Each side brush of a floor robot needs a hub that carries its bristles and that the owner can pull off to remove hair. Heights are above the floor, radii from the shaft's axis.

- Shaft: 6 mm round with two flats 4.6 apart, from z 5.4 up to a shoulder at z 14.2. These sizes are at the shoulder; toward its end the shaft narrows by 0.5° a side. Below the shoulder, two grooves on the round sides leave 5 mm, down to z 13.3, then open at 45°.
- Torque: 0.15 N m peak.
- Three bristle tufts, roots 3.6 mm across, must sweep to radius 73.5 and press on the floor. A short tuft cleans near the hub.
- Hard parts stay 3 mm or more above the floor.
- Recess above: roof at z 16.5, with a ring from radius 14.2 to 15.7 that hangs to z 13.5. Through the roof, a boss of the gearbox, 10.7 mm across, reaches down round the shaft to z 14.5.
- It must come off with a pull of 10 to 25 N, without tools.
- 120,000 a year.

The hub has to flex each time it is pulled off, so it is polypropylene, injection moulded round the tufts' roots. That saves stapling eight tufts for each pair of brushes.

At the shoulder, its bore has 0.2 mm of play on the round and 0.06 on the flats, which run almost the shaft's full length and carry the torque. Bore and shaft have their draft in opposite directions, so the play grows to 0.5 and 0.37 mm at the shaft's end. Slits free two fingers, whose barbs click 0.4 mm into the grooves. I expect a pull-off force of 16 to 20 N, to be tested.

Three arms reach radius 26 and are raked down 15 degrees from z 10.5. Straight bristles would end 6 mm below the floor at radius 73.5, and this gives their pressure. The arms' tips stay 3.9 mm above the floor, and near the hub they pass under the ring. A stub arm between two of the others holds the short tuft.

The model, in build123d:

```python
"""Side brush hub."""

from math import cos, radians, sin, tan
from build123d import *

SIDES = (1, -1)
BRUSH_ARM = 26
BRUSH_HUB = 11.65
BRUSH_FOOT, BRUSH_Z, RAKE = 3.8, 10.5, 15  # the arms leave the hub at BRUSH_Z and are raked down
TUFT_D = 3.6
TUFT_ROOT = 20.5
STUB_ROOT = 13.5
STUB_END = 17.5
BRUSH_SHAFT, BRUSH_FLATS, BRUSH_SEAT, BRUSH_ARMS = 7, (6, 4.6), (5.4, 14.2), (0, 120, 240)
BARB_X, BARB_Z, BARB_W = 2.6, 13.4, 2.6  # two fingers in the hub click 0.4 deep into the shaft's neck


def paired(half):
    """The corners of one half, followed by those of the half mirrored in x."""
    return [*half, *[(-c[0], *c[1:]) for c in reversed(half)]]


def outline(*corners):
    """A polygon of corners (x, y), or (x, y, radius) where it is rounded."""
    with BuildSketch() as s:
        Polygon(*[c[:2] for c in corners], align=None)
        for x, y, *radius in corners:
            if radius and radius[0]:
                fillet(s.vertices().sort_by_distance((x, y, 0))[0], radius[0])
    return s.sketch


def rect(x0, y0, x1, y1, r=0):
    return outline((x0, y0, r), (x1, y0, r), (x1, y1, r), (x0, y1, r))


def plate(at, length, width, r=0):
    return rect(at[0] - length / 2, at[1] - width / 2, at[0] + length / 2, at[1] + width / 2, r)


def discs(places, d):
    with BuildSketch() as s:
        with Locations(*[tuple(p) for p in places]):
            Circle(d / 2)
    return s.sketch


def disc(d, at=(0, 0)):
    return discs([at], d)


def both(shape):
    return [shape, shape.mirror(Plane.YZ)]


def prism(sketch, z0, z1, angle=0):
    """The sketch, laid at z0 and extruded to z1; it narrows on the way by the draft angle."""
    way, solids = Vector(0, 0, 1 if z1 > z0 else -1), []
    for face in [f for s in (sketch if isinstance(sketch, list) else [sketch]) for f in s.faces()]:
        solid = Solid.extrude(Pos(0, 0, z0) * face, way * abs(z1 - z0))
        if angle:
            solid = solid.draft([f for f in solid.faces() if abs(f.normal_at().Z) < 0.5], Plane((0, 0, z0), z_dir=way), angle)
        solids.append(solid)
    return Compound(solids)


def along(sketch, y0, y1, angle=0):
    """A sketch of (x, z), extruded from y0 to y1."""
    return Plane.XZ * prism(sketch, -y0, -y1, angle)


def turned(*corners):
    """A profile of (r, z), revolved about z; its seam lies toward +y."""
    with BuildPart() as p:
        revolve(Plane.YZ * outline(*corners), Axis.Z)
    return p.part


def solids_of(shapes):
    return [solid for shape in shapes for solid in (solids_of(shape) if isinstance(shape, list) else shape.solids())]


def join(*shapes):
    add(solids_of(shapes))


def cut(*shapes):
    add(solids_of(shapes), mode=Mode.SUBTRACT)


def pad(sketch, z0, z1, angle=0):
    join(prism(sketch, z0, z1, angle))


def pocket(sketch, z0, z1, angle=0):
    cut(prism(sketch, z0, z1, angle))


RAKED = Vector(cos(radians(RAKE)), 0, -sin(radians(RAKE)))


def on_rake(r):
    """The middle of a brush arm at that radius."""
    return Vector(r, 0, BRUSH_Z - max(r - BRUSH_HUB, 0) * tan(radians(RAKE)))


def tuft_root(start, end):
    return Solid.make_cylinder(TUFT_D / 2, (on_rake(end) - on_rake(start)).length, Plane(on_rake(start), x_dir=(0, 1, 0), z_dir=RAKED))


def brush_arm(*stations):
    """Lofted through its half widths at rising radii; it has draft to both sides of its middle."""
    sections = [Plane.YZ.offset(r) * Pos(0, on_rake(r).Z) * outline(*paired([(w - 0.2, -2.8), (w, 0), (w - 0.2, 2.8)])) for r, w in stations]
    with BuildPart() as p:
        loft(sections, ruled=True)
    return p.part


def hub_bore():
    """An easy fit on the shaft's flats."""
    return prism(plate((0, 0), BRUSH_FLATS[0] + 0.2, BRUSH_FLATS[1] + 0.06) & disc(BRUSH_SHAFT), BRUSH_SEAT[1], BRUSH_FOOT, -0.5)


def hub_hollow():
    """Round the hub's boss, and the four slits that free its two fingers."""
    top, floor = BRUSH_SEAT[1], BRUSH_FOOT + 3
    slits = [rect(sx * 2, sy * BARB_W / 2, sx * 5.2, sy * (BRUSH_FLATS[1] / 2 - 0.05)) for sx in SIDES for sy in SIDES]
    return [turned((0, top), (4.5, top), (4.7, floor), (6.8, floor), (9.6, BRUSH_Z + 0.5), (9.9, top + 1), (0, top + 1)), prism(slits, top + 0.1, floor + 0.2, 0.5)]


top, back = BRUSH_SEAT[1] + 0.8, BRUSH_FLATS[0] / 2 + 0.2
arm = brush_arm((8, 2.4), (BRUSH_HUB, 2.4), (19, 2.4), (TUFT_ROOT, 3), (BRUSH_ARM, 3))
stub = brush_arm((7, 5.5), (BRUSH_HUB, 4.3), (STUB_END, 2.8))
barb = outline((back, BARB_Z - 0.75), (BARB_X, BARB_Z - 0.15), (BARB_X, BARB_Z + 0.15), (back, BARB_Z + 0.75))
with BuildPart() as p:
    join(turned((0, BRUSH_FOOT), (6.5, BRUSH_FOOT, 0.8), (BRUSH_HUB - 0.05, BRUSH_Z - 0.6), (BRUSH_HUB, BRUSH_Z), (BRUSH_HUB - 0.25, top), (0, top)))
    join([Rot(0, 0, a) * arm for a in BRUSH_ARMS], Rot(0, 0, 180) * stub)
    pad([Rot(0, 0, s * 60) * rect(BRUSH_HUB - 1, -0.5, BRUSH_HUB + 1.6, 0.5) for s in SIDES], BRUSH_Z, BRUSH_Z + 2.3, 4)  # nibs on the rim
    cut(hub_hollow(), hub_bore())
    pocket(disc(10), BRUSH_FOOT, BRUSH_SEAT[0], 40)
    join(both(along(barb, 0.1 - BARB_W / 2, BARB_W / 2 - 0.1)))
    cut([Rot(0, 0, a) * tuft_root(TUFT_ROOT, BRUSH_ARM + 1) for a in BRUSH_ARMS], Rot(0, 0, 180) * tuft_root(STUB_ROOT, STUB_END + 1))

result = p.part
```
